Everything that enters our robot arm comes through one panel on the back of its base: motor power, signals, air and earth, plus a breather. Please design that panel; we build 600 arms a year.

From the centre of the opening: the window is 34 wide and 122 high, with M3 threads at (±23, ±22) and (±23, ±64) on a pad 57 wide that reaches at least 75 up and down. Foam seals the joint. The power receptacle has a 36.5 square flange, M3 screws on a 29.4 square and a 30.4 barrel; the signal receptacle has 33.3, 27 and 27. Both are screwed on from outside, and their barrels must pass the window. The air inlet has an M8 thread, the breather M6 and the earth screw M4. Earth comes in with the motor power, and this screw ties the panel to it on the inner face. Nuts can't be reached from inside. People push and pull the plugs by hand, and the back gets wiped with wet cloths.

With no access for nuts, every fitting needs its thread in the panel itself. That sets the thickness: 6 mm of 5052-H32 gives the M8 inlet almost five turns and an M3 screw 5.5 mm of grip under its 2.5 mm flange.

The plate is 56 × 140, so it covers all eight threads of the base. Both receptacles lie on the centre line, because a 30.4 barrel has only 1.8 mm to spare each side in the window. Power sits 43 above the middle and signals 5 below, which leaves 13 mm between their flanges. Earth and breather share the row at −30, and the air inlet is at −53.

The outline and the 31 and 27.7 cut-outs are laser-cut. The small holes are drilled, and tapped where needed, in a jig. The plate is then tumbled and painted, with every tapped hole plugged to keep its thread clean, and the earth point masked on the inner face so that it makes contact.

The model, in FreeCAD:

```python
"""Connector panel, laid flat round the centre of the opening: seen from outside, x is right and y is up; the inner face lies on z = 0."""

import FreeCAD as App
import Part
from FreeCAD import Vector


def corners(a, b, at=(0, 0)):
    return tuple((at[0] + i * a, at[1] + j * b) for i, j in ((1, 1), (-1, 1), (-1, -1), (1, -1)))


def both_sides(*rows):
    """The rows, then their mirror images in x, going on round."""
    return (*rows, *((-x, *rest) for x, *rest in reversed(rows)))


PANEL = (56, 140)
PANEL_THICK = 6
PANEL_SCREWS = both_sides(*((23, z) for z in (-64, -22, 22, 64)))
POWER_AT, SIGNAL_AT, BREATHER_AT, EARTH_AT, AIR_AT = (0, 43), (0, -5), (8, -30), (-7, -30), (-7, -53)
SHELLS = {20: {"flange": 36.5, "screws": 29.4, "barrel": 30.4, "cut-out": 31, "front": 31.75, "contacts": 39},
          18: {"flange": 33.3, "screws": 27, "barrel": 27, "cut-out": 27.7, "front": 28.6, "contacts": 32}}  # MIL-DTL-26482; neither plug enters the other shell
RECEPTACLES = {"Power receptacle": (20, POWER_AT), "Signal receptacle": (18, SIGNAL_AT)}

RECEPTACLE_HOLES = tuple(p for shell, at in RECEPTACLES.values() for p in corners(SHELLS[shell]["screws"] / 2, SHELLS[shell]["screws"] / 2, at))
PANEL_THREADS = ((3, RECEPTACLE_HOLES), (8, [AIR_AT]), (4, [EARTH_AT]), (6, [BREATHER_AT]))
PANEL_HOLES = (*PANEL_THREADS, (3.4, PANEL_SCREWS))

holes = [*((SHELLS[shell]["cut-out"], [at]) for shell, at in RECEPTACLES.values()), *PANEL_HOLES]

width, height = PANEL
piece = Part.makeBox(width, height, PANEL_THICK, Vector(-width / 2, -height / 2, 0))
piece = piece.makeFillet(4, [e for e in piece.Edges if e.BoundBox.ZLength > PANEL_THICK / 2])

cutters = [Part.makeCylinder(d / 2, PANEL_THICK + 2, Vector(x, y, -1)) for d, places in holes for x, y in places]
result = piece.cut(cutters)
Part.show(result)
```
